Each of a motor's 36 stator slots ends toward the bore in a half-round 6.8 mm wide with a 2.8 mm mouth, and a 0.3 mm liner covers this half-round except for 56° at the mouth. The part shuts the slot from inside the liner, so no wire can reach the rotor, over 296 mm of stack and the liner's 2.5 mm overhang at each end; it is pushed in endwise after the winding. The nearest wires are 2.03 mm thick, with centres 2.06 mm either side of the slot's middle and 0.14 mm outward of the half-round's centre; the winding runs at about 110 °C on a 300 V supply, and 108,000 pieces are needed a year.

A curved strip of 0.3 mm PET film does this with almost no loss of slot room. PET insulates well at 300 V and stands the 110 °C.

Its outer radius is 3.1 mm, the liner's inside, so it lies against the liner all along. It spans 130°: the opening is 56°, so it overlaps each lip of the liner by 37°, or 2 mm. A full half-circle would foul the wires, which reach 3.08 mm from the centre, beyond the strip's inner radius of 2.8.

The length is 301 mm, flush with the liner at both ends. The curve also makes the thin strip stiff enough to push in endwise.

At this number, strips are cut flat on a steel-rule die, about 6.7 mm wide, and formed hot over a mandrel.

The model, in CadQuery:

```python
"""Slot wedge. A curved strip inside the liner's lips, which shuts the slot's mouth."""

import cadquery as cq

STACK_L = 296
SLOT_W = 6.8
FILM = 0.3
CUFF = 2.5
WEDGE_ARC = 130
FILM_L = STACK_L + 2 * CUFF

r = SLOT_W / 2 - FILM
wedge = (
    cq.Workplane("XZ")
    .polyline([(r - FILM, 0), (r, 0), (r, FILM_L), (r - FILM, FILM_L)])
    .close()
    .revolve(WEDGE_ARC, (0, 0, 0), (0, 1, 0))
)

result = wedge
```
